I need the side wall for the box under a laboratory robot arm. Datum is the middle of the bottom edge on the outer face, x across, y up. Two horizontal decks, 12.7 mm thick, meet the inner face flush with the bottom and with the top at y = 335. Each has M6 threads, 14 deep, in its edge at x = −100, 0 and 100. Two upright panels, also 12.7 thick, have the same threads at x = ±136.65, y = 67.5, 167.5 and 267.5.

A 19 mm thick brace stands against the outer face at x = 21, from y = 10 up to the top edge, with M6 threads at y = 45, 170 and 295. It brings in about 22 Nm, pulling away at the top. An earth lead with an M4 ring lands at x = −70, y = 40. The bench plate above is 305 wide; stay under it. Outer screw heads mustn't stand proud. Dry lab, four walls a year, one drawing for both sides.

The wall ties four plates and a brace together, so it is a plain plate with accurate holes: 6061-T6, 296 × 335 × 19.05 mm, milled to size and drilled.

- **Decks and panels:** twelve M6 holes with counterbores 11 across and 6.5 deep sink the heads. That leaves 12.55 mm under each head, so an M6×25 enters the edge threads by about 12 mm. The top and bottom counterbores come within 0.85 mm of the edge, because the holes must meet the middle of a 12.7 mm deck.
- **Brace:** it covers its own holes from outside, so these three are plain 6.6 mm holes, screwed from inside the box. The top screw takes about 22,000 × 285 / 108,000 = 58 N, which is little for an M6.
- **Earth:** a blind M4 thread, 12 deep, stays inside the plate.
- **Width:** 296 covers the panels with 5 mm to spare at each side and stays under the bench plate.

Both walls get the brace holes, so they are interchangeable.

The part in build123d (millimetres):

```python
"""Box wall."""

from types import SimpleNamespace as Sizes
from build123d import *

PITCH = {1.6: 0.35, 2: 0.4, 2.5: 0.45, 3: 0.5, 4: 0.7, 5: 0.8, 6: 1, 8: 1.25}  # ISO metric coarse
CORE = {1.6: 1.25, 2: 1.6, 2.5: 2.05, 3: 2.5, 4: 3.3, 5: 4.2, 6: 5, 8: 6.8}  # tap drills
CLEAR = {1.6: 1.8, 2: 2.4, 2.5: 2.9, 3: 3.4, 4: 4.5, 5: 5.5, 6: 6.6, 8: 9}  # ISO 273 medium
BENCH = Sizes(side=305, t=25.4, corner=9, rear=185, beam_w=42, end=643, paddle=516, paddle_w=118, root=24, bolt_pcd=184, edge_pitch=62, edge_holes=5, pin=(-80, -74))
BOX = Sizes(side=296, wall=19.05, sheet=12.7, h=335, bolt_pitch=100)
DECK_W = BOX.side - 2 * BOX.sheet - 10
BRACE = Sizes(t=19.05, end=558, nose=35, web=55, post=45, foot=325, r=12, bolts=(-40, -165, -290))
EARTH_STUD = (-70, 40)  # on the box's side wall
DOWN = (Align.CENTER, Align.CENTER, Align.MAX)


def drill_depth(m, thread):
    return thread + 3 * PITCH[m]


def drilled(d, depth):
    """A flat-bottomed or through hole, down from each current location."""
    Cylinder(d / 2, depth, align=DOWN, mode=Mode.SUBTRACT)


def tapped(m, thread):
    """A blind tapped hole, down from each current location."""
    drilled(m, thread)
    drilled(CORE[m], drill_depth(m, thread))


BOX_BOLTS = (-BOX.bolt_pitch, 0, BOX.bolt_pitch)
WALL_SEAT = (11, 6.5)
WALL_BOLTS = [*[(y, z) for y in BOX_BOLTS for z in (BOX.sheet / 2, BOX.h - BOX.sheet / 2)], *[(side * (DECK_W + BOX.sheet) / 2, BOX.h / 2 + z) for side in (-1, 1) for z in BOX_BOLTS]]
WALL_BRACE_BOLTS = [(BENCH.beam_w / 2, BOX.h + z) for z in BRACE.bolts]

with BuildPart() as part:
    Box(BOX.side, BOX.h, BOX.wall, align=(Align.CENTER, Align.MIN, Align.MAX))
    with Locations(*WALL_BOLTS):
        CounterBoreHole(CLEAR[6] / 2, WALL_SEAT[0] / 2, WALL_SEAT[1])
    with Locations(*WALL_BRACE_BOLTS):
        Hole(CLEAR[6] / 2)
    with Locations(EARTH_STUD):
        tapped(4, 12)

result = part.part
```
